Behind the motor of a robot joint sits a driver board with plugs and loose cores on top. Design the closure that guards them.

Take the housing's rear end face as zero. The housing is Ø146 mm outside, squared off on one side, with a Ø138 mm bore. Three M3 threaded spacers end 38.6 mm above that face, on a Ø94 mm circle at 30, 150 and 270°. The cores bend over at up to 32 mm. An outer cover keeps off rain and knocks; its inside is at least 51 mm above the face.

Nothing loads this part but its own screws. It comes off for every repair of the electronics. Each robot has two of this size, so 120 a year.

With no load and no weather to meet, a light shell is enough. Sintered PA12 needs no mould for 120 pieces a year, insulates the plugs, and can stay unpainted under the cover.

The cap matches the housing at Ø146 mm, with a 2 mm side wall and a 3 mm top. The top's inner face lies on the three spacers, 38.6 mm up, which leaves 6.6 mm above the bent cores. Three M3 screws hold it there.

A lip of Ø137.4 mm drops about 3 mm into the housing's bore. It guides the cap on, with 0.3 mm of play all round, and closes the direct way in. The screws then set the cap's place, as they have only 0.2 mm all round in their Ø3.4 mm holes. The rim itself stops 0.3 mm short of the housing. If it touched first, the screws would bend the top before it reached the spacers. The top's edge is chamfered inside and out, so the wall keeps its thickness round the corner.

CAD program (CadQuery, mm):

```python
"""Joint cap 32. z = 0 is the seat of the joint's gear; the housing's rear end face, the brief's zero, lies at z = 128, and +z runs out to the cap's top."""

import cadquery as cq

CLEARANCE = {3: 3.4, 4: 4.5, 5: 5.5, 6: 6.6, 8: 9, 10: 11}
LEAD_IN = 0.5
STATOR_Z = 15
PLATE = 10
BOARD, LOW_SPACER, CAP_WALL = 1.6, 50, 3
SPACER_ANGLES = (30, 150, 270)

spacers, spacer = 47, 45
r, length = 73, 128
stack = 44
chamber = 138

plate_z = STATOR_Z + stack + 1
brake_z = plate_z + PLATE
board_z = brake_z + LOW_SPACER
cap_z = board_z + BOARD + spacer
top = cap_z + CAP_WALL

rim, lip = length + 0.3, (chamber - 0.6) / 2

cap = (
    cq.Workplane("XZ")
    .polyline([
        (0, cap_z),
        (r - 2 - 3, cap_z), (r - 2, cap_z - 3),
        (r - 2, rim + 4),
        (lip - 1.5, rim + 2),
        (lip - 1.5, rim - 3),
        (lip - LEAD_IN, rim - 3), (lip, rim - 3 + LEAD_IN),
        (lip, rim),
        (r, rim),
        (r, top - 4), (r - 4, top),
        (0, top),
    ])
    .close()
    .revolve(360, (0, 0, 0), (0, 1, 0))
)

holes = (
    cq.Workplane("XY", origin=(0, 0, cap_z))
    .polarArray(spacers, SPACER_ANGLES[0], 360, len(SPACER_ANGLES))
    .circle(CLEARANCE[3] / 2)
    .extrude(CAP_WALL)
)

result = cap.cut(holes)
```
